A dust drum is lifted into place by two rollers, one at each side. Each roller pushes up on a small ramp, and your part carries that ramp on the drum's side.

Datum: the drum's axis, x sideways, y toward the operator. The shell is stainless 304, 424 mm outside and 1.5 mm thick. The ramp is 8 mm thick, from x 215 to 223 and y −72 to +5, and hangs under your part. The roller bears on it between y −64 and −11, and ends at −11. The full drum weighs 145 kg, so each side takes 710 N upward. A swinging crank passes at x 234.5, and nothing may touch it.

The drum is knocked about on building sites and washed out. Both sides are needed on each drum: 200 pieces a year.

The ramp hangs just outside a round shell, so the simplest carrier is a flat plate cut to the shell's curve. The laser cuts the 212 mm radius directly, and the plate then lies against the drum along its whole 100 mm for welding. It is 304, like the shell, so it can be washed and leaves no mixed joint to rust.

It runs from y −80 to +20, which covers the ramp at both ends, and out to x 224. That backs the ramp's full thickness and stays 10.5 mm clear of the crank.

The worst moment comes early in the lift. At y −64 the shell has curved away and the ramp's middle is 17 mm from it: 710 × 17 = 12 N m. The roller is then 16 mm from the plate's end, so only about 32 mm of plate can share that evenly: 141 MPa in 4 mm, against the 210 at which 304 yields. Turned over, the same piece fits the other side.

The shell behind it takes the same moment, half above the weld and half below. In 1.5 mm that is 500 MPa, more than twice its yield, so the drum's designer is asked for a shell of 3 mm, thickened inward so that the 212 mm radius stays and this plate fits it unchanged. The drum then weighs 11 kg more and the moment grows to 13 N m, which puts 136 MPa on the shell and 153 on the plate. The plate must not be welded to a shell of 1.5 mm.

CAD program (CadQuery, mm):

```python
"""Drum ledge."""

import cadquery as cq

DRUM_D = 424

ledge = (
    cq.Workplane("XY")
    .polyline([
        (DRUM_D / 2 - 30, -80),
        (DRUM_D / 2 + 12, -80),
        (DRUM_D / 2 + 12, 20),
        (DRUM_D / 2 - 30, 20),
    ])
    .close()
    .extrude(4)
    .cut(cq.Workplane("XY").circle(DRUM_D / 2).extrude(4))
)

result = ledge
```
